Needed: 900 pins a year for the hinges of a spraying vehicle's drop sides, three to a side.

Along the pin's axis, from its head:
- a rib of the side, 5 mm thick, with an 8.4 mm hole;
- a fixed knuckle, 40 mm long and 20 mm outside, with an 8.5 mm bore.

Allow 0.5 mm of play before, between and behind them, as both are painted.

- The rib's eye has a radius of 9 mm around the hole.
- The side swings 173 degrees by hand, several times a day.
- Load: 1 kN across the pin at the rib, when a person puts weight on the side.
- A side must come off with hand tools.
- Spray chemicals and mud get in, and nobody greases it.

Swinging would scrape any coating off, so the pin must resist rust by itself. Stainless 303 does, and it turns freely from bar.

The shank is 8 mm, which leaves 0.4 to 0.5 mm of room in the holes for paint and misalignment. The head is 14 mm across and 3 mm thick, and stays inside the rib's eye.

The parts and their play add up to 5 + 40 + 1.5 = 46.5 mm. There a groove, 6 mm across and 0.8 mm wide, takes a DIN 6799 clip. A screwdriver pushes the clip off, and the pin draws out. Beyond the groove 2.2 mm of full shank backs the clip, then a chamfer helps the pin in.

With all the play between them, the rib's middle is 4 mm from the knuckle, so 1 kN bends the pin with 1,000 x 4 / 50 = 80 MPa and shears it with 20 MPa.

The part in OpenSCAD (millimetres):

```openscad
// Hinge pin. Grooved for a DIN 6799 clip, size 6.

$fn = 96;

PLATE = 5; // the rib's thickness
HINGE_D = 8;
HINGE_PLAY = 0.5;
KNUCKLE = [20, 40];

PIN_GRIP = PLATE + KNUCKLE[1] + 3 * HINGE_PLAY;

r = HINGE_D / 2;

// Revolves a profile of (radius, z) about the z axis.
module spin(points) {
    rotate_extrude()
        polygon(points);
}

spin([
    [0, -3],
    [6.5, -3],
    [7, -2.5],
    [7, 0],
    [r, 0],
    [r, PIN_GRIP],
    [3, PIN_GRIP],
    [3, PIN_GRIP + 0.8],
    [r, PIN_GRIP + 0.8],
    [r, PIN_GRIP + 3],
    [r - 0.8, PIN_GRIP + 3.8],
    [0, PIN_GRIP + 3.8]
]);
```
